Under each front corner of a floor robot a small brush turns flat above the floor and sweeps dirt inward. This is its centre piece. Heights count from its underside, which runs 6 mm above the floor.
- Shaft: a 4 mm square that comes down to 2.4 mm, with a pilot hole for a 2.2 x 6.5 mm tapping screw (head 4.2 mm across, 1.8 high). The owner changes the brush with one screw.
- Bristles: two opposite tufts, each about 70 mm long, in a soft sleeve of 3 x 3 mm section and 19.4 mm length. The tips must reach 74 mm from the axis.
- The robot's underside lies at 5.5 mm.
- The robot drives over sills 10 mm high, which meet this piece from any side while it turns.
- Torque: 0.04 N m, 0.1 in a jam.
- Hair, grit, damp.
- 120,000 a year.

A sill stands 4 mm higher than the hub's underside, so a plain disc would catch on it. The hub is therefore a dish, 26 mm across, whose underside rises as a cone from a 13 mm foot to 4.2 mm height. The sill's edge slides along it and lifts the robot. With 5 mm of height the dish clears the robot by 0.5 mm.

PA6 is tough and stands up to grit. Moulded, the hub needs only a plain two-part tool.

The tufts are glued into two channels, 3 mm wide, that begin 4.6 mm from the axis; that puts the tips at 74 mm. Only the tufts in their soft sleeves stick out of the dish. A bar across the middle forms the channels' walls, and the rest of the dish is hollowed from above.

A 4.15 mm square socket, 2.6 mm deep, takes the torque, with about 7 MPa on its sides in a jam. The screw comes from below, with its head partly sunk in the foot.

CAD program (CadQuery, mm):

```python
"""Brush hub. A dish whose coned underside rides up a sill; only the tufts' soft sleeves stand out from it."""

import cadquery as cq

DRAFT = 1  # degrees on walls
SMALL_CLEAR = 2.5
BRUSH_HUB_R, BRUSH_HUB_H, TUFT_W, TUFT_Z, SLEEVE = 13, 5, 3, 2, (4.6, 24)  # the hub, and the soft sleeve of each tuft
BRUSH_SEAT, BRUSH_SQUARE = 2.4, 4  # the floor of the hub's socket, and the shaft's square


def both(x, y):
    """The point and its twin on the other side."""
    return [(x, y), (-x, y)]


def turned(*profile):
    """A profile of (radius, height) revolved about the z axis."""
    return cq.Workplane("XZ").polyline(profile).close().revolve(360, (0, 0, 0), (0, 1, 0))


r, top = BRUSH_HUB_R, BRUSH_HUB_H
floor = cq.Workplane("XY")
tuft_floor = cq.Workplane("XY", origin=(0, 0, TUFT_Z))
seat = cq.Workplane("XY", origin=(0, 0, BRUSH_SEAT))

hollow = turned((4.2, top), (4.3, TUFT_Z), (r / 2 - 0.4, TUFT_Z), (r - 2.2, top)).cut(
    floor.rect(2 * r, TUFT_W + 3.4).extrude(top, taper=DRAFT)
)

hub = (
    turned((0, 0), (r / 2, 0), (r, top - 0.8), (r, top), (0, top))
    .cut(hollow)
    .cut(tuft_floor.pushPoints(both(SLEEVE[0] + r / 2, 0)).rect(r, TUFT_W).extrude(top - TUFT_Z))
    .cut(floor.pushPoints(both(8 + r / 2, 0)).rect(r, TUFT_W).extrude(top))
    .cut(seat.rect(BRUSH_SQUARE + 0.15, BRUSH_SQUARE + 0.15).extrude(top - BRUSH_SEAT))
    .cut(floor.circle(2.4).extrude(BRUSH_SEAT / 2))
    .cut(floor.circle(SMALL_CLEAR / 2).extrude(BRUSH_SEAT))
)

result = hub
```
